- One of six free-running wheels on a toy planetary rover pushed across floors and carpet.
- Runs on a fixed split stub, 4.9 mm in diameter and 9.6 mm long, that stands out from a flat leg plate. Datum: the plate's face and the stub's axis.
- The stub has two opposite barbs, 6.1 mm across, whose holding faces are 7.3 mm from the plate. They can spring inward.
- Room: the leg passes 11.7 mm above the axis; the next axle is 27 mm away.
- The rover's belly is 14 mm above the axis and must clear objects 20 mm high.
- Load: 8.3 N when a hand leans on the rover, up to 25 N if only two wheels touch.
- It should look like an open, spoked metal wheel.
- 360,000 a year.

At 360,000 a year the wheel must fall from a plain two-part mould and go on with one push. It is ABS, drawn along its axis; the mould halves meet between the six spokes, so no side core is needed.

The radius over the cleats is 11 mm. That leaves 0.7 mm under the leg and puts the belly 25 mm above the floor. The rim is a drum about 1.1 mm thick, with 15 cleats standing 0.9 mm proud. The spokes are double on the outer half and single on the inner.

The bore is 5.2 mm, which gives 0.3 mm of play on the stub. A recess in the hub's inner end, 3 mm deep and 6.8 mm wide, lets the barbs spring out. From its shoulder to the hub's outer nose is 6.9 mm, against 7.3 mm between barb and plate, so the wheel has 0.4 mm of end play. The nose stands 0.3 mm proud, so only the hub rubs on the plate.

The model, in CadQuery:

```python
"""Wheel. Open drum with cleats; z = 0 is its inner face."""

from math import radians, tan
import cadquery as cq

DRAFT = 0.7
SLOPE = tan(radians(DRAFT))
PLAY = 0.3  # on the diameter, for running fits
WHEEL_R, WHEEL_W, RIM_R, RIM_T = 11, 9.6, 10.1, 1.1
CLEATS, CLEAT_W = 15, 1.0
SPOKES, SPOKE_W, TWIN_W, TWIN_GAP, TWIN_Z = 6, 1.4, 3.2, 1.0, 5.4
HUB_R, HUB_NOSE_R, HUB_PROUD, RECESS_R, RECESS_H = 4.6, 3.8, 0.3, 3.4, 3.0
STUB_R = 2.45


def spun(points):
    """A solid of revolution from (radius, height) points, about Z."""
    return cq.Workplane("XZ").polyline(points).close().revolve(360, (0, 0, 0), (0, 1, 0))


def pads(width, length, z0, z1, middle):
    """A ring of rectangular blocks, one per spoke, that taper from z0 toward z1."""
    return (
        cq.Workplane("XY", origin=(0, 0, z0))
        .polarArray(middle, 90, 360, SPOKES)
        .rect(length, width)
        .extrude(z1 - z0, taper=DRAFT)
    )


bore, lean = STUB_R + PLAY / 2, WHEEL_W * SLOPE
inside, nose = RIM_R - RIM_T - lean, WHEEL_W + HUB_PROUD

rim = spun([(RIM_R, 0), (RIM_R - lean, WHEEL_W - 0.2), (RIM_R - lean - 0.2, WHEEL_W), (inside + 0.06, WHEEL_W), (inside, TWIN_Z), (inside + 0.07, 0)])

cleats = (
    cq.Workplane("XY")
    .polarArray(WHEEL_R - 0.8, 90, 360, CLEATS)
    .slot2D(1.6, CLEAT_W + 0.15)
    .extrude(WHEEL_W - 0.2, taper=DRAFT)
)

middle, span = (inside + 0.4 + HUB_NOSE_R - 0.6) / 2, inside + 0.4 - HUB_NOSE_R + 0.6
spokes = (
    pads(SPOKE_W, span, TWIN_Z, 0, middle)
    .union(pads(TWIN_W, span, TWIN_Z, WHEEL_W - 0.2, middle))
    .cut(pads(TWIN_GAP, span + 1, WHEEL_W - 0.2, TWIN_Z + 1.2, middle))
)

hub = spun([(0, 0), (HUB_R - 0.07, 0), (HUB_R, TWIN_Z), (HUB_NOSE_R, TWIN_Z), (HUB_NOSE_R - 0.06, nose), (0, nose)])

# Bore with a lead-in for the barbs, and the recess that they spring into
recess = spun([(0, 0), (RECESS_R + 0.05, 0), (RECESS_R, RECESS_H), (bore, RECESS_H), (bore + 0.08, nose - 0.4), (bore + 0.4, nose), (0, nose)])

result = rim.union(cleats).union(spokes).union(hub).cut(recess)
```
